An aileron on a light aircraft is built in bays between hinge ribs 698 mm apart, and this part gives a bay its outer surface. From the hinge axis, the trailing edge must lie 165 mm aft; the wing's own skins end 10 mm ahead, with their inner faces about 29 mm above and below, and the aileron's nose turns between them by 20° one way and 15° the other. A 15.9 mm square tube runs along the axis, and 6 mm plywood ribs at both ends and the middle of the bay carry the surface. Journals and a lever occupy the first 10.8 mm from one hinge rib and the last 6 mm before the next. At 38 m/s the air's dynamic pressure is 0.9 kPa. The aircraft has two ailerons of two bays, and ten aircraft are built a year.

Because the section is symmetrical about the hinge plane, one half-skin serves as top and bottom, and a single tool makes all eight for an aircraft. I thermoform it from ABS with a 1.2 mm wall.

The nose is an arc of 28 mm radius about the hinge axis, so its gap to the wing stays the same at every angle. A flat runs from it to the trailing edge. The split lies at the nose's foremost point, so the half lifts straight off its tool. Both ends are open.

The length is 680.8 mm. It starts 11 mm from one hinge rib and stops 6.2 mm short of the next, which leaves about 0.2 mm beside the lever and the journal.

The two halves are bonded to the ribs and to each other. The wide flats between ribs are the soft place: they will bulge under air load, and need a load test before flight.

The part in FreeCAD (millimetres):

```python
"""Aileron skin."""

import math
import FreeCAD as App
import Part
from FreeCAD import Vector

SEAM = 0.08  # each of two butted skins stops this short of their joint
PANEL = 2750
SKIN_JOINT = 1350
FLAP_WALL = 1.2
FLAP_START, FLAP_END = 11, 6.2  # skins keep this far from the hinge ribs' middles
AILERON_U = (SKIN_JOINT + 2, 2050, PANEL - 2)
AILERON = (28, 165, AILERON_U[1] - AILERON_U[0])  # nose radius, chord behind the hinge, hinge spacing


def flap_points(flap, inset):
    """The upper half of a control surface's section about its hinge: a round nose, and a flat to the trailing edge."""
    radius, chord, _ = flap
    edge = FLAP_WALL + SEAM + 0.05
    lean = math.asin(radius / math.hypot(chord, edge)) - math.atan2(edge, chord)
    radius, edge = radius - inset, edge - inset / math.cos(lean)
    nose = Vector(0, -math.sqrt(radius**2 - SEAM**2), SEAM)
    middle = Vector(0, -math.sin(math.pi / 4), math.cos(math.pi / 4)) * radius
    top, tail = Vector(0, math.sin(lean), math.cos(lean)) * radius, Vector(0, chord, edge)
    return nose, middle, top, tail


def flap_length(flap):
    return flap[2] - FLAP_START - FLAP_END


flap = AILERON

nose, middle, top, tail = flap_points(flap, 0)
in_nose, in_middle, in_top, in_tail = flap_points(flap, FLAP_WALL)
section = Part.Face(Part.Wire([
    Part.Arc(nose, middle, top).toShape(),
    Part.LineSegment(top, tail).toShape(),
    Part.LineSegment(tail, in_tail).toShape(),
    Part.LineSegment(in_tail, in_top).toShape(),
    Part.Arc(in_top, in_middle, in_nose).toShape(),
    Part.LineSegment(in_nose, nose).toShape(),
]))

length = flap_length(flap)
section.translate(Vector(-length / 2, 0, 0))

result = section.extrude(Vector(length, 0, 0))
Part.show(result)
```
